A toy robot's drive wheel is built from two halves with a soft tyre between them, and this is the half next to the body. From its back face on the wheel's axis, the outer half meets it at a height of 8 mm on a rim of 32.2 mm radius, with three 2.6 x 8 mm screws on a 20.3 mm radius, heads seated at 9.4 mm, and sockets 5.45 mm across and 2 mm deep round them; that half's 10 mm hub also passes through the centre almost to the back. The tyre, 31.5 mm in bore radius and 34 mm outside, must be held from 1.2 mm upward, the body's housing lies 0.8 mm behind, and the wheel carries 2.5 N and up to 0.14 N m on indoor floors; 200,000 a year.

The tyre needs a stop on both sides, which in a one-piece wheel would be an undercut groove. With the wheel split, this half only has to carry the inner stop, and it draws from a plain two-part mould in ABS.

Four lugs, each 32° long and 1.2 mm thick, reach a radius of 33.3 mm. That holds the tyre's edge and stays 0.7 mm under the tread, so the lugs do not touch the floor. The parting runs at the lugs, and the gate sits on one of them, off the seat of the tyre.

Three bosses rise to the joint and enter the other half's sockets, so the halves are centred and clocked before a screw goes in. At full torque each boss carries only 0.14 / (3 × 0.0203) = 2.3 N. With so little load the rim can be 1.3 mm thick and the back wall 1.4 mm, and I open the back between the bosses to save material.

The part in OpenSCAD (millimetres):

```openscad
// Wheel drum.

$fn = 96;

RIB = 1.3;
DRAFT = 1.0;
LEAST_DRAFT = 0.6;
PILOT_D = 2.1;
BOSS_D = 5.2;
WHEEL_R = 34;
RIM_R = 32.2;
TYRE = [1.2, 14.8];
WHEEL_JOINT = 8;
WHEEL_SCREW_R = 20.3;
SPOKES = [90, 210, 330];
FLOOR = 1.4;
BORE_D = 10.2;
LEAD = 0.3;


module rect(x0, x1, y0, y1) {
    translate([x0, y0]) square([x1 - x0, y1 - y0]);
}

// A section (radius, height) turned about z.
module turned(arc = [0, 360]) {
    rotate(arc[0]) rotate_extrude(angle = arc[1] - arc[0], $fn = 360) children();
}

// A round boss, d across at height a and narrowing toward b.
module peg(d, a, b) {
    translate([0, 0, a])
        cylinder(h = b - a, r1 = d / 2, r2 = d / 2 - (b - a) * tan(DRAFT));
}

// For a thread-forming screw: PILOT_D across half way down, with a lead-in at its mouth.
module pilot_hole(a, b) {
    taper = (a - b) * tan(LEAST_DRAFT) / 2;
    mouth = PILOT_D / 2 + taper;
    rotate_extrude()
        polygon([
            [0, b], [PILOT_D / 2 - taper, b], [mouth, a - LEAD],
            [mouth + 2 * LEAD, a + LEAD], [0, a + LEAD]
        ]);
}

// Floor and rim, with the bore's lead-in and a fillet where they meet.
module drum_section() {
    offset(r = -0.6) offset(delta = 0.6)
        polygon([
            [BORE_D / 2, 0], [RIM_R - 0.1, 0], [RIM_R, TYRE[0]],
            [RIM_R - 0.15, WHEEL_JOINT], [RIM_R - RIB, WHEEL_JOINT],
            [RIM_R - RIB - 0.15, FLOOR],
            [BORE_D / 2 + LEAD, FLOOR], [BORE_D / 2, FLOOR - LEAD]
        ]);
}

module drum() {
    difference() {
        union() {
            turned() drum_section();
            for (angle = [0:90:270])
                turned([angle - 16, angle + 16])
                    rect(RIM_R - 1, WHEEL_R - 0.7, 0, TYRE[0]);
            for (angle = SPOKES)  // bosses
                rotate(angle) translate([WHEEL_SCREW_R, 0, 0])
                    peg(BOSS_D + 0.2, 1, WHEEL_JOINT);
        }
        for (angle = SPOKES) {
            rotate(angle) translate([WHEEL_SCREW_R, 0, 0])
                pilot_hole(WHEEL_JOINT, 0.9);
            turned([angle + 17, angle + 103]) rect(8.5, 28, -1, 2);
        }
    }
}

drum();
```
